- The hub holds the upper joint of an air cylinder in the middle of a picking robot, and ties three brackets together.
- Datum: the cylinder's centre line, and the plane of the brackets' three ledges, on which the part lies.
- Ledges: one M8 thread each, on a radius of 71.9 mm, 120° apart. A ledge ends 9 mm inside its thread.
- Joint: a round yoke of 30 mm diameter comes from below. Its flat top is 2 mm above the datum plane, and a 7/16-20 bolt enters it from above. It must be centred.
- Load: 680 N upward, leaning up to 26°, all the time.
- Three bundles of tubes and leads need M4 clip screws close to the joint.
- Wet at times; 30 a year.

Three supports and one central load suggest a triangular plate. It is milled from 6061, with the yoke's seat, the holes and the outline cut in one set-up so that they share one centre.

The thrust lifts the hub off its ledges, so with the cylinder upright three M8 screws take about 227 N each. Across the middle, 227 N x 72 mm bends a section about 92 mm wide and 15 mm thick, which gives some 5 MPa, so the extra from leaning is harmless. The 15 mm also leaves room for M4 threads in the edges.

The corners are rounded at 9 mm about the screws, 2.5 mm beyond their heads. A seat of 30.1 mm diameter, 2 mm deep, centres the yoke, so the 12 mm bolt hole can be loose. Three M4 threads in two edges take the clips.

CAD program (CadQuery, mm):

```python
"""Spine hub."""

import math
import cadquery as cq

LEGS = (180, 300, 60)  # where the three arms point, seen from above
AXIS_R = 142  # the arm axes, from the centre
BRACKET_AT, BRACKET_T = 16, 25
HUB_BOLT_X = -76
TOP_YOKE = dict(d=30)
HUB_T, HUB_CORNER, HUB_BORE, HUB_SEAT, HUB_SEAT_D = 15, 9, 12, 2, TOP_YOKE["d"] + 0.1
HUB_CLIPS = dict(spine=(2, -18), gripper=(1, -6), switch=(1, 28))  # the bracket opposite that edge of the hub, and the screw's place along it
PITCH = {3: 0.5, 4: 0.7, 5: 0.8, 6: 1, 8: 1.25, 10: 1.5, 12: 1.75}
CLEARANCE = {3: 3.4, 4: 4.5, 5: 5.5, 6: 6.6, 8: 9, 10: 11, 12: 13.5}
TAP_DRILL = {3: 2.5, 4: 3.3, 5: 4.2, 6: 5, 8: 6.8, 10: 8.5, 12: 10.2}
TAP_DEPTH = dict(gearbox=15, motor=14, arm=12, bracket=24, hub=19, eye=11, wing=12, clip=10, cover=9, gripper=7.5, deck=9, foot=12)
LEAD_IN = 0.5


def drilled(m, depth):
    """How deep the tap drill goes under a blind thread."""
    return depth + math.ceil(3 * PITCH[m])


def tapped(place, m, depth):
    thread = place.circle(m / 2).extrude(-depth)
    drill = place.circle(TAP_DRILL[m] / 2).extrude(-drilled(m, depth))
    return thread.union(drill)


def on_plate(x, z):
    """The three places, in plan, of a point of the drive."""
    r = AXIS_R + x
    turns = [math.radians(leg) for leg in LEGS]
    return [(r * math.cos(a) + z * math.sin(a), r * math.sin(a) - z * math.cos(a)) for a in turns]


BRACKET_MID = BRACKET_AT + BRACKET_T / 2
HUB_HOLES = on_plate(HUB_BOLT_X, BRACKET_MID)


def hub_edge(k, x):
    """A place on the edge that lies opposite bracket k: z points out of it, and y up."""
    corner = cq.Vector(*HUB_HOLES[k])
    out = corner.normalized() * -1
    plane = cq.Plane(out * (corner.Length / 2 + HUB_CORNER), cq.Vector(0, 0, 1).cross(out), out)
    return cq.Workplane(plane).center(x, HUB_T / 2)


# it lies on the three brackets' ledges
hub = (
    cq.Workplane("XY")
    .polyline(HUB_HOLES)
    .close()
    .offset2D(HUB_CORNER)
    .extrude(HUB_T)
    .cut(cq.Workplane("XY").circle(HUB_SEAT_D / 2).extrude(HUB_SEAT))
    .faces("<Z")
    .edges(cq.selectors.RadiusNthSelector(-1))
    .chamfer(LEAD_IN)
    .faces(">Z")
    .workplane(origin=(0, 0, 0))
    .hole(HUB_BORE)
    .pushPoints(HUB_HOLES)
    .hole(CLEARANCE[8])
)
for k, x in HUB_CLIPS.values():  # every line to a moving part is clipped here, beside the pivot
    hub = hub.cut(tapped(hub_edge(k, x), 4, TAP_DEPTH["clip"]))

result = hub
```
